The elbow of a collaborative arm must measure the torque it passes on. Your part connects the gear's output bearing to the forearm and carries the strain gauges; 400 a year.

Datum: the bearing's output face, with z toward the gear.

- Bearing: 26 mm centring bore, 5.5 mm deep with an O-ring in its mouth, and eight M6 threads on a 63 mm circle. Its turning face is 80 mm across; outside that, a stationary ring begins at z = 0.5.
- Forearm: a recess 138 mm across with its floor at z = −12, open in the middle over 108 mm. Twelve M6 threads on a 125 mm circle and a 6 mm dowel on the same circle.
- A cable tube, 20.96 mm across, is bonded in the centre.
- A small round board on the forearm side needs two M2.5 threads on a 46 mm circle.

Torque is 160 N m rated and 430 N m peak. Side loads also tilt the part and should hardly register. Four gauges, 9 × 4 mm, must lie flat, 90° apart.

The part must bend measurably under torque but resist tilting. Thin, deep spokes between a hub and a rim do both. I turn it from 42CrMo4 bar, drill it, mill the spokes and nickel plate it, except where the gauges are bonded.

Twelve spokes, 2.6 mm wide and 10 mm deep, span from 80 to 108 mm diameter. In bending alone each is (10 / 2.6)² = 15 times stiffer along the axis than in the turning direction; they are only 14 mm long, so shear brings that down to about 6 times. A tilt works the twelve only as much as six, so the whole part is about 3 times stiffer against tilting than against torque. That alone would not keep side loads out of the reading: the gauges must sit at half the spokes' depth, where tilting does not stretch the flank. At 160 N m each carries about 280 N and sees some 180 MPa at its inner end; at 430 N m it is about 490 MPa, before any notch effect. That asks for quenched and tempered steel and a proof test.

Window corners of 2.2 mm ease the roots and leave 9.6 mm of flat flank for a 9 mm gauge.

The rim lies 2 mm back from the bearing face, so it clears the stationary ring. The hub's face stands 1.5 mm beyond the rim on the forearm side, with sunk M6 heads. A 25.96 mm pilot centres it in the bearing.

The model, in build123d:

```python
"""Torque sensor 32."""

import math
from dataclasses import dataclass
from types import SimpleNamespace as Sizes
from build123d import *

FIT, PLAY, LEAD_IN = 0.04, 0.12, 0.5  # play of a turned pilot in its bore, and of a milled one; chamfer of pilots and bores
PITCH = {2.5: 0.45, 3: 0.5, 4: 0.7, 5: 0.8, 6: 1, 8: 1.25, 10: 1.5, 12: 1, 20: 1.5, 25: 1.5, 25.4: 0.794}
CLEAR = {2.5: 2.9, 3: 3.4, 4: 4.5, 5: 5.5, 6: 6.6, 8: 9, 10: 11}
HEAD = {2.5: 4.5, 3: 5.5, 4: 7, 5: 8.5, 6: 10, 8: 13, 10: 16}


def polar(radius, angle):
    return radius * math.cos(math.radians(angle)), radius * math.sin(math.radians(angle))


def circle_of(pcd, count, start=0):
    return [polar(pcd / 2, start + 360 * k / count) for k in range(count)]


def bolts(count, m, length, pcd, start=None):
    """A bolt circle; it straddles the centre lines unless it has a start angle."""
    start = 180 / count if start is None else start
    return Sizes(m=m, length=length, pcd=pcd, start=start, spots=circle_of(pcd, count, start))


ARM_SET = Sizes(
    name="arm", shaft=30, shaft_bore=24, flats=27.8, bearing=42, bearing_name="ball bearing 6806-2RS 30 x 42 x 7", seal=37, tube=22, v_ring=(30, 6), runner=(42, 25),
    snap_ring=Sizes(groove=29, thick=1.5, wall=2.3), wave=Sizes(strip=0.5, newtons=85),
    steady=(25, 32), steady_name="6705-2Z", ring=55, collar=28, pole_pairs=64, pole=1.28, m=3, brake_pcd=66, post_pcd=70, pad=(19, 30, 39),
    board=100, board_hole=20, outer_plugs=45, plug_offset=8.5, power_plug=(15, 14, 5), motor_plug=(20, 14, 8), power_pin=2.2, motor_pin=2.8,
    amps=30, motor_amps=60, core=3.4, motor_core=3, lane=5)
BEARING_WIDTH = 7
SEAL_WIDTH = 4
CAM_HUB = 8
BOARD = 1.6
BRAKE_RIM = 1.5
WAVE_SPRING = Sizes(waves=4, free=3.2, fitted=2)
HEAT_SINK = Sizes(deck=(3.5, 11), skirt=8, gap=3, post=5, lead_slot=6, window=[(-8, -13), (12.5, -13), (17.5, -4), (17.5, 4), (12.5, 13), (-8, 13)], corner=3.5, overcut=0.2)
HUB_RISE, RIM_DROP, SENSOR_PILOT = 1.5, 2, 4.5  # a torque sensor's hub stands this far beyond its rim, toward the link and toward the bearing; its pilot's length
SPOKES = 12
SPOKE_ROOT = 2.2
TORQUE_BOARD = Sizes(d=60, hole=22, bolts=bolts(2, 2.5, 6, 46, 45), plug=14, pads=27, washer=0.5)


def joint_size(**named):
    """One size of joint. Stations (z_...) run along its axis from the seam into the housing."""
    s = Sizes(**named)
    kit, s.leads = s.set, s.gear_bolts.start  # the motor's leads leave at this angle, the brake's opposite
    s.z_spline = s.roller + s.cup_length
    s.z_adapter = s.z_spline + s.teeth
    s.z_case = s.z_adapter + s.adapter
    s.z_bulkhead = s.z_case + s.case_flange
    s.z_seal = s.z_adapter + s.pilot_length[1] + 1.5
    s.z_spring = s.z_seal + SEAL_WIDTH
    s.z_front = s.z_spring + WAVE_SPRING.fitted
    s.z_stator = s.z_case + s.stator_gap
    s.z_stack = s.z_stator + s.winding
    s.z_rear = s.z_stack + s.stack + s.winding + 1
    s.z_located = s.z_rear + 2
    s.z_brake = s.z_located + BEARING_WIDTH
    s.z_end = s.z_brake + BRAKE_RIM
    s.z_back = s.z_brake + s.brake.length
    s.z_deck = s.z_back + HEAT_SINK.deck[1]
    s.z_board = s.z_deck + HEAT_SINK.gap
    s.z_cam = s.z_spline + 1 - CAM_HUB
    s.z_hub = -s.sink - HUB_RISE
    s.closing = s.gear_bolts.spots[:: len(s.gear_bolts.spots) // 4]  # four screws close the drive on the bench
    s.fixing = [p for p in s.gear_bolts.spots if p not in s.closing]  # the others also pass through the bulkhead
    s.clocking = [(0, -s.gear_bolts.pcd / 2)]  # two dowels in line clock the drive's five rings and the housing
    s.groove = (2.6 * s.cord, 0.8 * s.cord)  # an O-ring's groove: how much wider than its pilot, and how deep
    s.brake.bolts = bolts(3, kit.m, s.brake.screw, kit.brake_pcd, s.leads + 60)
    s.sink_bolts = bolts(2, kit.m, 12, kit.brake_pcd, s.leads + 90)
    s.posts = bolts(4, kit.m, 12, kit.post_pcd, s.leads + 45)
    return s


MEDIUM = joint_size(
    name="32", set=ARM_SET, skin=150, belly=155, centre=98, rim=38, slant=28, crown=48, cove=1, lug=0, blend=18, seam=9, bright=2.5, mouth=5, room=138, throat=126, way=108,
    sink=12, sensor=138, hub=78, spokes=(80, 2.6), rim_bolts=bolts(12, 6, 20, 125), hub_bolts=bolts(8, 6, 16, 63), dowel=6,
    gear=110, race=80, race_width=20.5, z_race=20.5, moment=310, eye=26, roller=22.5, cup=81, cup_length=28, teeth=14, boss=(53, 6), cup_bolts=bolts(8, 8, 16, 40),
    pilot=87, pilot_length=(4, 2.5), cord=1.5, gear_bolts=bolts(16, 5, 80, 100), closing_length=70, pins=(4, 40, 24), adapter=10, case_flange=6, bulkhead=8, can=84, can_play=FIT,
    stator=76, air_gap=48, rotor_bore=38, stack=26, winding=6.5, stator_gap=2.5, ratio=100, torque=2, peak=430, watts=400,
    brake=Sizes(d=74, length=14, torque=2.4, watts=8, grams=300, screw=20), heat_sink=(98, 80),
    grams=dict(spline=500, cup=150, cam=220, outer=570, inner=700, stator=520, rotor=120))


class Round(float):
    """A corner's radius in a profile; a plain number there is a chamfer."""


def segments(profile):
    """A closed profile of (diameter, z, corner) as (start, end, middle of the arc or None), in radius and z."""
    points, ends = [Vector(p[0] / 2, p[1]) for p in profile], []
    for k, (p, corner) in enumerate(zip(points, (p[2] if len(p) > 2 else 0 for p in profile))):
        back, on = (points[k - 1] - p).normalized(), (points[(k + 1) % len(points)] - p).normalized()
        if isinstance(corner, Round):
            half = math.acos(back.dot(on)) / 2
            leg = corner / math.tan(half)
            ends += [(p + back * leg, None), (p + on * leg, p + (back + on).normalized() * (corner / math.sin(half) - corner))]
        else:
            ends += [(p + back * corner, None), (p + on * corner, None)] if corner else [(p, None)]
    return [(ends[k - 1][0], end, middle) for k, (end, middle) in enumerate(ends)]


def half_section(profile, plane=Plane.XZ):
    with BuildSketch(plane) as section:
        with BuildLine():
            for start, end, middle in segments(profile):
                Line(start, end) if middle is None else ThreePointArc(start, middle, end)
        make_face()
    return section.sketch


def below(z):
    """A face at z that looks down; its y runs the other way."""
    return Plane((0, 0, z), (1, 0, 0), (0, 0, -1))


@dataclass
class Holes:
    """Like holes in one face. kind: drill, tap or ream."""

    face: Plane
    spots: list
    d: float
    depth: float
    kind: str = "drill"
    through: bool = True
    counterbore: tuple = ()
    countersink: float = 0
    pointed: bool = False

    @property
    def core(self):
        return round((self.d - PITCH[self.d]) * 20) / 20

    @property
    def core_depth(self):
        return self.depth + 3 * PITCH[self.d]


def clearance(face, spots, m, depth, sunk=False):
    return Holes(face, spots, CLEAR[m], depth, counterbore=(HEAD[m] + 1, m + 0.5) if sunk else ())


def tapped(face, spots, m, engaged):
    return Holes(face, spots, m, engaged + 2 * PITCH[m], "tap", through=False)


def hole_profile(h):
    if h.counterbore:
        mouth = [(h.counterbore[0], 0), (h.counterbore[0], -h.counterbore[1]), (h.d, -h.counterbore[1])]
    else:
        mouth = [(h.countersink, 0), (h.d, (h.d - h.countersink) / 2)] if h.countersink else [(h.d, 0)]
    floor = [(h.core, -h.depth), (h.core, -h.core_depth), (0, -h.core_depth)] if h.kind == "tap" and not h.through else [(0, -h.depth - 0.3 * h.d * h.pointed)]
    return [(0, 0), *mouth, (h.d, -h.depth), *floor]


def drill(groups):
    """Cuts the holes from the part that is being built."""
    cutters = [(h, turned(hole_profile(h))) for h in groups]
    if cutters:
        add([h.face.location * Pos(*p) * cutter for h, cutter in cutters for p in h.spots], mode=Mode.SUBTRACT)


def turned(profile, holes=()):
    with BuildPart() as piece:
        revolve(half_section(profile), Axis.Z)
        drill(holes)
    return piece.part


def tube_seat(kit):
    return kit.tube - 1


def sensor_profile(s):
    rim, pilot, bore, boss = s.sensor - PLAY, s.eye - FIT, tube_seat(s.set), min(s.hub, s.race - 2)
    return [(bore, s.z_hub, 0.3), (s.hub, s.z_hub), (s.hub, -s.sink), (rim, -s.sink, LEAD_IN), (rim, -RIM_DROP, 0.3), (boss, -RIM_DROP),
            (boss, 0), (pilot, 0), (pilot, SENSOR_PILOT, LEAD_IN), (bore, SENSOR_PILOT, 0.3)]


def sensor_window(s):
    """The window between the spoke on the x axis and the next one."""
    inner, spoke = s.spokes
    with BuildSketch() as window:
        Circle(s.way / 2)
        Circle(inner / 2, mode=Mode.SUBTRACT)
        Polygon((0, 0), (s.way, 0), polar(s.way, 360 / SPOKES), align=None, mode=Mode.INTERSECT)
        with PolarLocations(s.way / 2, SPOKES):
            Rectangle(s.way / 2, spoke, mode=Mode.SUBTRACT)
        fillet(window.vertices(), SPOKE_ROOT)
    return window.sketch


def sensor_holes(s):
    rim, hub, thick, b = below(-s.sink), below(s.z_hub), s.sink - RIM_DROP, TORQUE_BOARD.bolts
    return [clearance(rim, s.rim_bolts.spots, s.rim_bolts.m, thick), Holes(rim, [(0, s.rim_bolts.pcd / 2)], s.dowel + FIT, thick, "ream"),
            clearance(hub, s.hub_bolts.spots, s.hub_bolts.m, -s.z_hub, sunk=True), tapped(hub, b.spots, b.m, b.length - BOARD)]


s = MEDIUM

with BuildPart() as sensor:
    revolve(half_section(sensor_profile(s)), Axis.Z)
    with BuildSketch():
        with PolarLocations(0, SPOKES):
            add(sensor_window(s))
    extrude(amount=-s.sink, mode=Mode.SUBTRACT)
    drill(sensor_holes(s))

result = sensor.part
```
